- Floor of a sideboard. Four uprights stand on it, and the legs and a beam are fixed below. 3,000 a year.
- Datum: middle of the upper face; x sideways, y to the rear.
- Uprights: 8 x 30 dowels at x = ±246 and ±636.5, y = ±140, 20 mm of bore in the upright; cam bolts with an 11 mm wood thread for a 5 mm hole at the same x, y = ±108. The outer uprights' outer faces are at x = ±646.5 and run from y = -197 to 197.
- Back: 3 mm sheet, 1,266 wide, front face at y = 184, reaching 5 below the datum.
- Beam below, along y = 0: 5 mm countersunk screws from above at x = ±160, ±416, ±480.
- Leg plates below, 4 mm thick: 4.8 x 22 screws at x = ±432 and ±498, y = ±104 and ±170.
- A 1 mm band covers the front edge, flush at y = -197.
- Loads: 470 N down at each x = ±246; up to 430 N pull on a plate screw.
- The ends are seen and brushed against.

The leg screws settle the thickness. They reach 18 mm past their plates, so I take 22 mm MDF with 19 mm pilots, which leaves 3 mm under the upper face. The board is bought in walnut foil, sawn, and routed from both faces.

It is 1,295 mm long, 1 mm past the uprights at each end. The lower end edges are milled to R15, which MDF takes cleanly; the bare ends, which are the radius and the 7 mm of sawn flat above it, are then sealed and lacquered walnut brown to match the foil, since they are seen. The board itself stops 1 mm short at the front for the band.

The back's groove is 4 mm wide for a 3 mm sheet and 5 mm deep. It stops 10.5 mm from each end, so it never shows. Dowel bores are 12 mm deep, which with 20 mm in the upright gives a 30 mm dowel 2 mm to spare. The beam's screws get 5.5 mm holes with 10 mm countersinks, so their heads lie flush.

CAD program (CadQuery, mm):

```python
"""Bottom."""

import cadquery as cq

WIDTH = 1295
DEPTH = 394
SLAB_T, END_R, PROUD = 22, 15, 1  # top and bottom: thickness, end radius, stand-out past the sides
SIDE_T = 18
BAND_T = 1  # edge band on the front edges, within the overall depth
BAY = 476
THIN_T, BACK_INSET = 3, 10  # back
GROOVE_W, GROOVE_DEEP, PLAY = THIN_T + 1, 5, 1  # room for a thick sheet behind the dividers
OPEN_W = WIDTH - 2 * (PROUD + SIDE_T)
BACK_Y = DEPTH / 2 - BACK_INSET - THIN_T  # the back's inner face
GROOVE_Y = BACK_Y + THIN_T / 2
BACK_W = OPEN_W + 2 * GROOVE_DEEP - PLAY
SLAB_GROOVE_L = BACK_W + 2 * GROOVE_W
BOTH = (-1, 1)
DOWEL_FACE = (8, 12)
BOLT_PILOT = (5, 12)
PLATE_PILOT = (3.4, 19)
BEAM_SEAT = (5.5, 10)
JOINT_IN = 8
CAM_YS = (-108, 108)
DOWEL_YS = (-140, 140)
UPRIGHTS = [(-OPEN_W / 2, 1), (-BAY / 2, 1), (BAY / 2, -1), (OPEN_W / 2, -1)]
JOINTS = [(x - n * JOINT_IN, y) for x, n in UPRIGHTS for y in CAM_YS]
DOWELS = [(x - n * JOINT_IN, y) for x, n in UPRIGHTS for y in DOWEL_YS]
BEAM_SCREWS = [(s * x, 0) for s in BOTH for x in (160, 416, 480)]
LEG_X = 470
LEG_Y = 142
PLATE_PITCH = 66
SEAT_SHIFT = 5  # each leg stands so far outward of its plate's middle, along x and along y
CORNERS = [(sx, sy) for sy in BOTH for sx in BOTH]
PLATE_HOLES = [(sx * PLATE_PITCH / 2, sy * PLATE_PITCH / 2) for sx, sy in CORNERS]
PLATE_MIDDLES = [(sx * (LEG_X - SEAT_SHIFT), sy * (LEG_Y - SEAT_SHIFT)) for sx, sy in CORNERS]
PLATE_SCREWS = [(x + u, y + v) for x, y in PLATE_MIDDLES for u, v in PLATE_HOLES]


def rounded(front, rear):
    """The board with its lower end edges rounded; its upper face lies on z = 0."""
    return (
        cq.Workplane("XY", origin=(0, front, -SLAB_T))
        .box(WIDTH, rear - front, SLAB_T, centered=(True, False, False))
        .edges("|Y and <Z")
        .fillet(END_R)
    )


def slab():
    return (
        rounded(BAND_T - DEPTH / 2, DEPTH / 2)
        .faces(">Z")
        .workplane(origin=(0, 0, 0))
        .pushPoints([(0, GROOVE_Y)])
        .slot2D(SLAB_GROOVE_L, GROOVE_W)
        .cutBlind(-GROOVE_DEEP)
        .pushPoints(DOWELS)
        .hole(*DOWEL_FACE)
        .pushPoints(JOINTS)
        .hole(*BOLT_PILOT)
    )


result = (
    slab()
    .faces(">Z")
    .workplane(origin=(0, 0, 0))
    .pushPoints(BEAM_SCREWS)
    .cskHole(*BEAM_SEAT, 90)
    .faces("<Z")
    .workplane(origin=(0, 0, 0))
    .pushPoints(PLATE_SCREWS)
    .hole(*PLATE_PILOT)
)
```
